Please design the pedestal that carries one end of a breaker's closing shaft; two identical ones are used, 1,200 a year.

The shaft's axis is the datum. It lies 49 above a sheet-steel pan, 3 thick, which has 9 mm holes 20 in front of and 20 behind the axis for M8 bolts from below. The shaft runs in a flanged bronze bush, 25 outside and 15 long under its flange.

As the closing magnet seats, it lifts the shaft at one place while the contacts hold it down at another. One pedestal is pressed down with about 2.8 kN and the other pulled up with 2.1 kN. The shaft turns 12° at each operation. Both axes must come out at the same height, or the shaft binds.

The height of the bore over the foot is what matters, so I cut the profile from mild steel plate by laser with 1 mm spare on the foot, then machine foot and bore. A casting would need the same machining and a pattern as well.

The block is 15 thick, the length of the bush. Its foot is 64 long, which puts the bolts 12 in from each end, and the sides slope to a top 40 wide with corners of 16. Above the 25 bore 9.5 of steel remains for the upward pull.

Two M8 threads, 18 deep, come up from the foot. The upward 2.1 kN is about 1 kN a bolt, and the threads lie outside the bore, so they can't break into it. Paint protects it like the frame, but bore, foot and threads are masked: a film there would spoil the bush's fit and the height of the axis.

The model, in build123d:

```python
"""Bearing block. The origin is on the shaft's axis, which runs along z; y points up."""

from build123d import *

O = (0, 0)
THROUGH = 800
COARSE = {3: 0.5, 4: 0.7, 5: 0.8, 6: 1, 8: 1.25, 10: 1.5, 12: 1.75, 14: 2}
BASE_Z = 23
CLOSING_SHAFT = (-20, 72)
BEARING_T = 15
BEARING_BOLTS = (-20, 20)
CLOSING_BUSH_D = 25


def outline(*corners):
    """A polygon; a third number rounds that corner."""
    points = [c[:2] for c in corners]
    area = sum(a[0] * b[1] - a[1] * b[0] for a, b in zip(points, points[1:] + points[:1]))
    with BuildSketch() as sketch:
        Polygon(*(points if area > 0 else points[::-1]), align=None)
        for x, y, *radius in corners:
            if radius and radius[0]:
                fillet(sketch.vertices().sort_by_distance((x, y, 0))[0], radius[0])
    return sketch.sketch


def tapered(sketch, high, angle):
    with BuildPart() as p:
        extrude(sketch, high)
        draft(p.faces().filter_by(Plane.XY, reverse=True), Plane.XY, angle if high > 0 else -angle)
    return p.part


def pad(sketch, start, end, plane=Plane.XY, draft=0, mode=Mode.ADD):
    """Extrudes a sketch between two heights over a plane. Draft narrows it on its way; a negative one widens it."""
    if draft:
        add(plane.offset(start) * tapered(sketch, end - start, draft), mode=mode)
    else:
        extrude(plane.offset(start) * sketch, end - start, mode=mode)


def holes(d, *centres, plane=Plane.XY):
    with Locations(*[plane * Pos(*c) for c in centres or [O]]):
        Hole(d / 2, THROUGH)


def tapped(d, depth, *centres, plane=Plane.XY):
    """Blind threads under a plane; the tap drill goes three pitches deeper."""
    r, floor = round(d - COARSE[d] + 0.001, 1) / 2, -depth - 3 * COARSE[d]
    for centre in centres or [O]:
        at = plane * Pos(*centre)
        profile = outline(O, (d / 2, 0), (d / 2, -depth), (r, -depth), (r, floor), (0, floor - 0.6 * r))
        revolve(at * (Plane.XZ * profile), Axis(at), mode=Mode.SUBTRACT)


foot = BASE_Z - CLOSING_SHAFT[1]
with BuildPart() as p:
    pad(outline((-32, foot), (32, foot), (20, 22, 16), (-20, 22, 16)), -BEARING_T / 2, BEARING_T / 2)
    holes(CLOSING_BUSH_D)
    tapped(8, 18, *[(y, 0) for y in BEARING_BOLTS], plane=Plane.XZ.offset(-foot))

result = p.part
```
